A hoeing unit hangs behind two cross tubes of a weeder. A pair of these arms, 54 mm apart, joins it to them.

Measured from the rear tube's axis:
- the front tube lies 201 mm ahead, at the same height;
- each tube runs in a welded sleeve, whose 50 mm neck passes through the arm and stands 12 mm proud of its shoulder;
- the unit's back plate is welded on 170 mm to the rear. It reaches from 172 mm below the axis to 173 above;
- two knives drag to the rear with 600 N in all, 441 mm below the axis, or 511 mm at their deepest setting;
- the unit weighs about 25 kg.

Sideways stiffness matters, as the knives work close to the plants. The arms see soil and rain. Make 240 a year.

The drag turns the unit about the tubes with up to 600 × 0.511 = 307 N m, which two upright plates on edge carry at a few MPa. Strength doesn't set the thickness, then. Six millimetres of S235 welds well to the sleeves and leaves 6 mm of their necks outside for a fillet. Stiffness sideways comes from the closed box that the two arms make with sleeves and back plate.

Each arm is laser-cut, 415 mm long. At the rear it is 215 mm deep, to give the back plate a long weld. It slopes up to 88 mm at the front tube, where the moment has run out. About 18 mm of metal stays above each hole.

The holes are 50.4 mm, so the necks drop in and locate the arms before welding. The sleeves are bored afterwards, so the arms needn't be exact.

CAD program (CadQuery, mm):

```python
"""Long row arm. x runs forward and y up; the rear tube's hole lies at (-165, 716.5)."""

import cadquery as cq

CROSS_Y = (36, -165)
CROSS_Z = 716
CROSS_RISE = 0.25  # the tubes lie this far above CROSS_Z, and the middles of the sleeves as far again above the tubes
ROWS = {"left": (-150, -390), "right": (150, -255)}
ROW_ARM_T, ROW_ARM_TOP, ROW_ARM_FRONT = 6, 760, 80
ROW_SLEEVE_NECK = 50
ROW_SLEEVE_Z = CROSS_Z + 2 * CROSS_RISE
SLIDE_D = 45
SLIDE_LOW = 545
BACK_T = 8
BACK_GAP = 2

BACK_Y = SLIDE_D + BACK_GAP
side = "left"

rear = ROWS[side][1] + BACK_Y + BACK_T
arm = (
    cq.Workplane("XY")
    .polyline([
        (rear, ROW_ARM_TOP),
        (ROW_ARM_FRONT, ROW_ARM_TOP),
        (ROW_ARM_FRONT, 2 * CROSS_Z - ROW_ARM_TOP),
        (-50, 2 * CROSS_Z - ROW_ARM_TOP),
        (-150, SLIDE_LOW),
        (rear, SLIDE_LOW),
    ])
    .close()
    .extrude(ROW_ARM_T)
    .edges("|Z and (not <X)")
    .fillet(30)
    .faces(">Z")
    .workplane(origin=(0, 0, 0))
    .pushPoints([(x, ROW_SLEEVE_Z) for x in CROSS_Y])
    .hole(ROW_SLEEVE_NECK + 0.4)
)

result = arm
```
